- Carries steering torque from a bevel wheel to a swinging guide, in sea water.
- Distances run outward along the shaft from the thruster's main axis.
- Bevel wheel: 8 mm bore, 45.5 to 57.5 mm, with a 3 × 3 × 12 mm key centred at 51.2 mm.
- Plain bearing: bore 7.99 to 8.055 mm, 58 to 63.5 mm.
- Guide: 8 mm bore, 63.7 to 84.3 mm, tied by two 3 mm spring pins at 69 and 79 mm.
- Ball bearing: 8 mm bore, 84.4 to 89.4 mm. Nothing may stand out past 89.5 mm.
- The shaft is pushed in from outside, through guide and wheel; the key follows from the inner end.
- Torque: 5.5 N m, 11 at peak. The wheel's teeth push across the shaft with 300 N at 46 mm, double at peak.
- Twenty a year.

Everything on this shaft has an 8 mm bore, so strength has to come from the bar. At 5.5 N m, torsion beside the 3 mm cross holes is about 80 MPa (5,500 N mm over some 69 mm³). With the tooth force's bending I estimate 165 MPa at worst and 325 at peak, so the bar is duplex 1.4462, which the shop lists under 316, with a yield of 450 MPa.

The shaft is turned 44.5 mm long, from 45 to 89.5 mm, and ground. Its inner end, up to 64 mm, is ground to 7.98 mm to run in the plain bearing. Two cross holes take the guide's pins. The keyway is 3 mm wide and 1.8 mm deep, and open at the inner end, because the key can only go in once the shaft has passed through the wheel. It stops at 57.2 mm, short of the plain bearing.

The part in CadQuery (millimetres):

```python
"""Drive pivot shaft."""

import cadquery as cq

LEAD_IN = 0.3
BLOCK_R = 74
BLOCK_L = 31
PIVOT_D = 8
PLAIN_JOURNAL = 7.98
PIN_D = 3
PIN_RS = (BLOCK_R - 5, BLOCK_R + 5)
BOSS_L = 20.7
WHEEL_FRONT = 45
WHEEL_KEY = (3, 12, 1.8)
WHEEL_KEY_R = WHEEL_FRONT + 6.2


def keyseat(key, d, z):
    """A round-ended keyway in a shaft along Z, facing +X; open where it runs past the shaft's end."""
    width, length, depth = key
    return (
        cq.Workplane("YZ", origin=(d / 2 - depth, 0, z))
        .slot2D(length, width, 90)
        .extrude(d)
    )


def step_down(d, start, end):
    """Takes a shaft along Z down to a diameter, from start to end."""
    return cq.Workplane("XY", origin=(0, 0, start)).circle(d).circle(d / 2).extrude(end - start)


def rod(d, start, end, edge=0.5):
    """A plain shaft with chamfered ends."""
    return (
        cq.Workplane("XY", origin=(0, 0, start))
        .circle(d / 2)
        .extrude(end - start)
        .faces("<Z or >Z")
        .edges()
        .chamfer(edge)
    )


WHEEL_KEYWAY = (WHEEL_KEY[0], WHEEL_KEY[1] + 4, WHEEL_KEY[2])  # open at the shaft's end, so that the key goes in last
WHEEL_KEYWAY_R = WHEEL_KEY_R - (WHEEL_KEYWAY[1] - WHEEL_KEY[1]) / 2
PLAIN_ROUND = (PLAIN_JOURNAL, WHEEL_FRONT, BLOCK_R - BOSS_L / 2 + LEAD_IN)  # the end that passes through the plain bearing

pins = (
    cq.Workplane("YZ")
    .pushPoints([(0, r) for r in PIN_RS])
    .circle(PIN_D / 2)
    .extrude(PIVOT_D, both=True)
)

result = (
    rod(PIVOT_D, WHEEL_FRONT, BLOCK_R + BLOCK_L / 2)
    .cut(pins)
    .cut(step_down(*PLAIN_ROUND))
    .cut(keyseat(WHEEL_KEYWAY, PIVOT_D, WHEEL_KEYWAY_R))
)
```
